Please design the pinion for a small motor's shaft. The shaft is Ø1.5 mm steel and ends 3.3 mm beyond the motor's front face, which is the datum. A pilot of Ø6 mm takes up the first 1.0 mm.

The pinion drives a hard-anodised aluminium wheel: 46 teeth, module 0.3, 20°, profile shift −0.3, 9.0 mm away. The wheel lies 2.1 to 2.9 mm from the face and can float 0.2 mm outwards. The ratio is 46 : 14, and the pinion's share of the backlash is 0.02 mm. A fixed dome surrounds it, Ø5.7 mm inside and closed at 3.7 mm.

Stall torque is 11.3 mN m, free speed 24,700 rpm, with grease. Nothing may be added to hold it on the shaft. Yearly need: 20,000.

With 14 teeth and a shift of +0.3, the tip circle is 0.3 × 16.6 = 4.98 mm, which clears the dome by more than 0.3 mm a side. The shift also keeps the tooth feet thick at so low a count.

The length is 1.7 mm, from 1.6 to 3.3 mm: clear of the pilot, flush with the shaft's end, and past the wheel's face on both sides when it floats.

A press fit alone must hold 11.3 mN m. On Ø1.5 × 1.5 mm between the bore's chamfers, at a friction of 0.1, that takes about 21 MPa of pressure. The bore is 1.48 mm, 0.02 mm tight, which gives well over that. Brass yields a little on the hard shaft instead of cracking, and 1.07 mm of metal remains under the teeth.

Tooth load is 11.3 / 2.1 = 5.4 N, about 75 MPa over the wheel's 0.8 mm, which brass carries. It is turned from free-cutting rod, reamed and hobbed.

CAD program (CadQuery, mm):

```python
"""Motor pinion, drawn outwards from its inner end: z = 0 lies 1.6 mm from the motor's front face."""

import math
import cadquery as cq

motor_shaft_d = 1.5
mesh_1 = (0.3, 14, 46, 0.3, 0.07)  # motor to gear 1
pressure_angle, pinion_thinning = 20, 0.02  # the pinion's share of the backlash
motor_pinion_h = 1.7
press_grip = 0.02
tooth_chamfer = 0.1


def polar(radius, angle):
    return radius * math.cos(angle), radius * math.sin(angle)


def pinion_of(mesh):
    return mesh[0], mesh[1], mesh[3], pinion_thinning


def tip_d(gear):
    module, teeth, shift, _ = gear
    return module * (teeth + 2 + 2 * shift)


def toothed(gear):
    """The outline of an involute gear, with a gap on +X."""
    module, teeth, shift, thinning = gear
    alpha = math.radians(pressure_angle)
    base = module * teeth / 2 * math.cos(alpha)
    tip = tip_d(gear) / 2
    root = module * (teeth - 2.5 + 2 * shift) / 2
    pitch = 2 * math.pi / teeth

    def half(radius):
        roll = math.acos(min(base / radius, 1))
        thickness = math.pi / 2 + 2 * shift * math.tan(alpha) - thinning / module
        return thickness / teeth + math.tan(alpha) - alpha - math.tan(roll) + roll

    flank = (base + tip) / 2
    outline = cq.Workplane("XY").moveTo(*polar(root, pitch / 2 - half(base)))
    for k in range(teeth):
        middle = (k + 0.5) * pitch
        outline = (
            outline.lineTo(*polar(base, middle - half(base)))
            .threePointArc(polar(flank, middle - half(flank)), polar(tip, middle - half(tip)))
            .threePointArc(polar(tip, middle), polar(tip, middle + half(tip)))
            .threePointArc(polar(flank, middle + half(flank)), polar(base, middle + half(base)))
            .lineTo(*polar(root, middle + half(base)))
            .threePointArc(polar(root, middle + pitch / 2), polar(root, middle + pitch - half(base)))
        )
    return outline.close()


gear = pinion_of(mesh_1)
height = motor_pinion_h
bore_d = motor_shaft_d - press_grip

tip_r, bore_r, c = tip_d(gear) / 2 + 0.01, bore_d / 2, tooth_chamfer
profile = [
    (bore_r, c),
    (bore_r + c, 0),
    (tip_r - c, 0),
    (tip_r, c),
    (tip_r, height - c),
    (tip_r - c, height),
    (bore_r + c, height),
    (bore_r, height - c),
]
blank = cq.Workplane("XZ").polyline(profile).close().revolve(360, (0, 0, 0), (0, 1, 0))
pinion = blank.intersect(toothed(gear).extrude(height))

result = pinion
```
